IEC 62115 asks that the battery door of this toy's remote opens only with a tool and keeps its fastener. Measured from the underside's middle, with v to the front, the door fills a recess 1.5 mm deep, 68.3 mm wide, from v = -26.1 to 13.7 mm, with a round-ended extension 8.3 mm wide to v = 21.2 mm, and slides 1.6 mm towards -v to close; there the shell is 2 mm thick and has windows 6.4 mm wide at u = ±15 mm. Two AA cells lie across it at v = -12.4 and 2.4 mm, their lowest line 1.95 mm up. The bought screw, 2 mm across and 12 mm long with a 3.8 mm head, has a 1.4 mm waist and 5.2 mm of thread at its tip, and enters a boss at (0, 15.5) mm that ends 8.7 mm up, in an 8.2 mm wide well centred at v = 16.3 mm; 200,000 doors are made a year.

Two tabs and one screw are enough, because the door slides home. The tabs are 6 mm wide and reach about 1.25 mm over the shell's edge, less than the 1.6 mm slide, so they come free when the door moves back.

The screw's head sits in a counterbore on a 1.2 mm web. The web's hole is 1.6 mm: the thread is driven through it once, and afterwards the 1.4 mm waist slides there while the 2 mm thread cannot be pulled back through. Only turning the screw on while pulling at its head would bring it out, by the thread that it formed in the web. Above the web a barrel 5.6 mm long reaches the shell's boss. It has room for all 5.2 mm of thread, so the screw backs right out of the boss and stays with the door.

Low ribs, 0.45 mm high, meet the cells and stop them from rattling. The plate is 1.5 mm thick and flush with the shell. It is injection-moulded in ABS, without slides.

CAD program (build123d, mm):

```python
"""Cell door."""

import functools
import math
from build123d import *

SHELL = 2
BIG_PILOT = 1.6
BIG_CLEAR = 2.3
BIG_HEAD_ROOM = 4.4
BIG_BOSS = 4.6
AA_D = 14.3
AA_Z = 9.1
AA_V = (-12.4, 2.4)
DOOR_L = 68
DOOR_V = (-26, 12)
DOOR_T = 1.5
DOOR_TAB = (15, 6)
DOOR_SCREW_V = 15.5
DOOR_SCREW_L = 12
DOOR_THREAD = 5.2
DOOR_WEB, DOOR_BOSS = (1.9, 3.1), 6.4  # the web that keeps the screw: from, to
DOOR_SEAT = DOOR_WEB[0] + DOOR_SCREW_L - DOOR_THREAD
DOOR_TAB_Z = SHELL + 0.15
BASE = (Align.CENTER, Align.CENTER, Align.MIN)
CUT = Mode.SUBTRACT


def pin(d, z0, z1, draft=0.0, mode=Mode.ADD):
    """A round boss or hole at the current locations, d across at z0 and narrowing towards z1."""
    high = abs(z1 - z0)
    radii = (d / 2, d / 2 - high * math.tan(math.radians(draft)))
    with Locations((0, 0, min(z0, z1))):
        if draft:
            Cone(*(radii if z1 > z0 else radii[::-1]), high, align=BASE, mode=mode)
        else:
            Cylinder(d / 2, high, align=BASE, mode=mode)


def pad(w, l, z0, z1, draft=0.0, r=0.0, mode=Mode.ADD):
    """A rectangular boss or pocket at the current locations, w by l at z0 and narrowing towards z1."""
    with BuildPart(mode=Mode.PRIVATE) as prism:
        with BuildSketch(Plane((0, 0, z0), x_dir=(1, 0, 0), z_dir=(0, 0, z1 - z0))):
            RectangleRounded(w, l, r) if r else Rectangle(w, l)
        extrude(amount=abs(z1 - z0), taper=draft)
    add(prism.part, mode=mode)


def door_plan(play=0.0, slide=0.0):
    with BuildSketch() as plan:
        with Locations((0, (sum(DOOR_V) + slide) / 2)):
            RectangleRounded(DOOR_L + 2 * play, DOOR_V[1] - DOOR_V[0] + 2 * play + slide, 2 + play)
        with Locations((0, DOOR_SCREW_V + slide - 4)):
            SlotCenterToCenter(8, 8 + 2 * play, rotation=90)
    return plan.sketch


@functools.cache
def make_cell_door():
    """Two tabs and a captive screw hold it."""
    with BuildPart() as door:
        extrude(door_plan(), amount=DOOR_T)
        for side in (1, -1):
            with Locations((side * DOOR_TAB[0], DOOR_V[0] + 0.7)):
                pad(DOOR_TAB[1], 1.4, DOOR_T, DOOR_TAB_Z)
            with Locations((side * DOOR_TAB[0], DOOR_V[0])):
                pad(DOOR_TAB[1], 2.8, DOOR_TAB_Z, DOOR_TAB_Z + 1.1, 8)
        with Locations([(0, v) for v in AA_V]):
            pad(36, 1.2, DOOR_T, AA_Z - AA_D / 2, 5)
        with Locations((0, DOOR_SCREW_V)):
            pin(DOOR_BOSS, DOOR_T, DOOR_WEB[1], 1)
            pin(BIG_BOSS + 0.4, DOOR_WEB[1], DOOR_SEAT, 1)
            pin(BIG_HEAD_ROOM, 0, DOOR_WEB[0], 1, CUT)
            # the web's hole is smaller than the thread, which backs out of the shell into the room above it
            pin(BIG_PILOT, *DOOR_WEB, mode=CUT)
            pin(BIG_CLEAR + 0.2, DOOR_SEAT, DOOR_WEB[1], 1, CUT)
    return door.part


result = make_cell_door()
```
